- 600 a year are needed, two per machine: one at each end of a vertical ball screw, 16 mm in diameter with 12 mm journals.
- Both ends should use the same part.
- Upper end, fixed: two angular-contact bearings 12 x 28 x 8, clamped without play. Lower end, floating: one ball bearing 12 x 28 x 8.
- Mounts on the front of an upright plate, 20 mm thick. The screw's axis is 27 mm ahead of that face and must stay parallel to it and in line between the blocks.
- A slide passes 60 mm ahead of the plate. Moving guide parts leave 100 mm of width.
- The side toward the nut carries a rubber ring, 26 mm outside and 17 inside.
- Thrust: 2150 N peak, either way.
- Dusty workshop, behind covers.

What differs between the ends goes into the bore, not the block. The seat is 28 mm in diameter and 15.8 mm deep, over a 5 mm lip. Two 8 mm bearings stand 0.2 mm proud, so a screwed cap clamps them. A single bearing with a 7.4 mm spacer leaves 0.4 mm to float.

The lip also backs the rubber ring. Its hole is 18 mm over the 4 mm next to the nut, which clears the screw by 1 mm all round and backs 4 mm of the ring's 4.5 mm width. A 22 mm hole right through would back only the outer 2 mm, and a nut that runs into the ring would push the rest into the gap round the screw. The last 1 mm under the bearing is 22 mm, to clear the inner ring.

The block is milled from 6061-T6 bar, 72 x 54 x 20.8 mm. It stays 6 mm clear of the slide. Two M6 screws run through its whole depth from the front, where a driver reaches them. Peak thrust gives 2150 x 27 = 58 N m, or about 2.8 kN in each screw over the 10.4 mm to the block's edge.

An 8 mm pin hole in the rear face, on the screw's centre line, sets the block sideways and in height. It is 8 mm deep and leaves 5 mm of wall to the bearing. Four M4 threads hold the cap.

CAD program (CadQuery, mm):

```python
"""Bearing block, drawn as it stands at the upper end; the lower one is turned over.

The screw's axis is x = y = 0, the plate's face y = 27 and the side toward the nut z = 0. BASE_FACE and SCREW_Y
count from another origin; only their difference matters here.
"""

import cadquery as cq


def row(count, pitch, middle=0.0):
    return [middle + (k - (count - 1) / 2) * pitch for k in range(count)]


def grid(us, vs):
    return [(u, v) for u in us for v in vs]


PITCH = {3: 0.5, 4: 0.7, 5: 0.8, 6: 1, 8: 1.25, 10: 1.5, 12: 1, 20: 2.5, 24: 3}  # M12 is fine, for switches and lock nut
CLEAR = {3: 3.4, 4: 4.5, 5: 5.5, 6: 6.6, 8: 9, 10: 11}
SINK = {4: (8, 4.5), 5: (10, 5.5), 6: (11, 6.5), 8: (15, 9)}  # counterbores for ISO 4762 heads
LEAD_IN = 0.5
DOWEL = 8
RAILS = {  # width, height, waist, hole pitch, screw, counterbore depth, block top, gap, block width, length, steel length, hole pitches, thread depth
    30: dict(w=28, h=26, waist=20.5, pitch=80, screw=8, sink=12, top=45, gap=6, wide=60, long=97.4, steel=70, holes=(40, 40), deep=10),
    25: dict(w=23, h=22, waist=16.6, pitch=60, screw=6, sink=9, top=40, gap=5.5, wide=48, long=84, steel=58, holes=(35, 35), deep=8),
    20: dict(w=20, h=17.5, waist=14.6, pitch=60, screw=5, sink=8.5, top=30, gap=4.6, wide=44, long=77.5, steel=50.5, holes=(36, 32), deep=6),
}
BASE_BACK = -RAILS[25]["top"]
BASE = 20
BASE_FACE = BASE_BACK - BASE
SCREW_Y = -87
BLOCK_HIGH, BLOCK_LIP, BLOCK_DEEP, BLOCK_HOLES, CAP_HOLES = 20.8, 5, 54, row(2, 54), grid(row(2, 34), row(2, 34))
BLOCK_DOWEL_DEEP = 7


def tap(body, face, points, d, depth):
    """A blind thread, with the core hole two pitches deeper."""
    core = round(d - PITCH[d] + 0.01, 1)
    body = body.faces(face).workplane(origin=(0, 0, 0)).pushPoints(points).hole(core, depth + 2 * PITCH[d])
    return body.faces(face).workplane(origin=(0, 0, 0)).pushPoints(points).hole(d, depth)


def fitted(workplane, d, depth):
    """A bore that locates, with its lead-in."""
    return workplane.cskHole(d, d + 2 * LEAD_IN, 90, depth)


rear = BASE_FACE - SCREW_Y
part = (
    cq.Workplane("XY", origin=(0, rear - BLOCK_DEEP, 0))
    .box(72, BLOCK_DEEP, BLOCK_HIGH, centered=(True, False, False))
    .faces(">Z").workplane(origin=(0, 0, 0))
    .hole(18)  # narrow, to back the rubber ring
    .faces(">Z").workplane(origin=(0, 0, 0))
    .hole(22, BLOCK_HIGH - BLOCK_LIP + 1)  # clears the bearing's inner ring
)
part = fitted(part.faces(">Z").workplane(origin=(0, 0, 0)), 28, BLOCK_HIGH - BLOCK_LIP)
part = tap(part, ">Z", CAP_HOLES, 4, 11)
part = (
    part.faces("<Y").workplane(origin=(0, 0, BLOCK_HIGH / 2))
    .pushPoints(grid(BLOCK_HOLES, [0]))
    .cboreHole(CLEAR[6], *SINK[6])
)
part = fitted(part.faces(">Y").workplane(origin=(0, 0, BLOCK_HIGH / 2)), DOWEL, BLOCK_DOWEL_DEEP + 1)

result = part
```
